Charge from a wafer runs down a spindle to a domed pin in its lower end. This part presses a contact tip against the dome and leads the charge to the instrument's base. Sizes are in mm, x from the spindle's axis, heights from the base's top.

- The dome's lowest point is on the axis, at 12.5.
- The tip is silver-graphite, flat, 6 across and 1.5 thick, with a solder shank of 1.5 diameter and 1 length. It must meet the dome within 1 of its own middle, before any tilt.
- A 6 g brass cup, 24 across, is soldered on round the tip.
- The base has M3 threads at x -74 and -44, y 0. It is hard-anodised, which insulates; the threads are bare, and the charge enters by the screws.
- A circuit board covers the base from x -9.5 onward; its top is at 7.6.
- Force 0.2 to 0.5 N, at 60 rpm, with little drag.
- 60 a year, no press tools.

The circuit board lies under the spindle, so the contact has to be reached from the side. A strip lies on the base, rises 11 mm at x -38, and under load runs level to the axis. Its underside passes 3 mm above the board, and the 1.5 mm tip brings the contact to 12.5.

Phosphor bronze conducts, solders and springs. At 0.4 mm thick and 8 wide, the long arm is soft, so small height errors change the force little. The aim is about 0.35 N, to be tested. With 0.06 N more for the cup's weight, the strip is stressed by 0.41 x 38 / (8 x 0.4² / 6) = 73 MPa, far below yield.

The two screw holes are only 3.2 mm wide and stand 30 apart, which aims the tip within 0.4 mm. A 1.6 mm hole takes its shank.

The outline is laser-cut with round ends, then bent twice at 1 mm inside radius. The program draws the strip free. With two square bends it would sag 0.4 mm under the cup and press with nothing, where 0.2 N is the least allowed. Arm and riser yield 38² x (38 / 3 + 11) / (110 000 x 8 x 0.4³ / 12) = 7.3 mm/N, so for 0.41 N the free tip stands about 3 mm higher than under load. The lower bend therefore turns 94.5 degrees, and the riser leans back when free.

The contact's hole is on the axis when the strip is free. The dome presses the tip down and about 0.3 mm toward +x. The screws' play adds 0.1 along the strip and 0.4 across it, so the tip meets the dome within √(0.4² + 0.4²) = 0.6 mm of its middle, where 1 is allowed.

CAD program (OpenSCAD, mm):

```openscad
// Earthing spring. Presses its contact against the dome on the spindle's end, so that a wafer's charge leaks to the base past the greased bearings.

$fn = 96;
eps = 0.01;

BASE_T = 10;
SPINDLE_Z = 24;
DOME_H = 1.5;
CONTACT_H = 1.5;
CONTACT_Z = SPINDLE_Z - DOME_H - CONTACT_H;  // its flat face meets the dome on the axis, wherever the leaf lies
LEAF_T = 0.4;
LEAF_W = 8;
LEAF_R = 1;
LEAF_HOLE = 1.6;
LEAF_REACH = 38;
LEAF_FOOT = 41;
LEAF_H = CONTACT_Z - BASE_T;  // under load
LEAF_FREE = 4.5;  // degrees that the riser leans back when free: it carries the dust cup and presses with 0.35 N
LEAF_SCREW_X = [-74, -44];  // close holes, far apart: they aim the leaf within 0.4
LEAF_SCREW_HOLE = 3.2;

heel = -LEAF_REACH - LEAF_FOOT;
riser = -LEAF_REACH;
tip = LEAF_W / 2;
under = LEAF_H - LEAF_T;

function arc(c, r, from, to, n = $fn / 4) =
    [for (i = [0 : n]) let (a = from + (to - from) * i / n) c + r * [cos(a), sin(a)]];

// A point of the upright strip, leant back about c
function lean(p, c) =
    c + [[cos(LEAF_FREE), -sin(LEAF_FREE)], [sin(LEAF_FREE), cos(LEAF_FREE)]] * (p - c);

// Side view of the free strip, x along the leaf and y up; the outline cuts the arm to length
module profile() {
    low_bend = [riser - LEAF_R, LEAF_T + LEAF_R];
    high_bend = lean([riser + LEAF_T + LEAF_R, under - LEAF_R], low_bend);
    polygon(concat(
        [[heel - eps, LEAF_T]],
        arc(low_bend, LEAF_R, -90, LEAF_FREE),
        arc(high_bend, LEAF_R + LEAF_T, 180 + LEAF_FREE, 90 + LEAF_FREE),
        [lean([2 * tip, LEAF_H], low_bend), lean([2 * tip, under], low_bend)],
        arc(high_bend, LEAF_R, 90 + LEAF_FREE, 180 + LEAF_FREE),
        arc(low_bend, LEAF_R + LEAF_T, LEAF_FREE, -90),
        [[heel - eps, 0]]
    ));
}

// Top view: round ends, with the screw holes and the contact's hole
module outline() {
    difference() {
        hull()
            for (x = [heel + LEAF_W / 2, tip - LEAF_W / 2])
                translate([x, 0]) circle(d = LEAF_W);
        for (x = LEAF_SCREW_X)
            translate([x, 0]) circle(d = LEAF_SCREW_HOLE);
        circle(d = LEAF_HOLE);
    }
}

module spring() {
    intersection() {
        rotate([90, 0, 0])
            linear_extrude(2 * LEAF_W, center = true) profile();
        translate([0, 0, -1])
            linear_extrude(2 * LEAF_H) outline();
    }
}

spring();
```
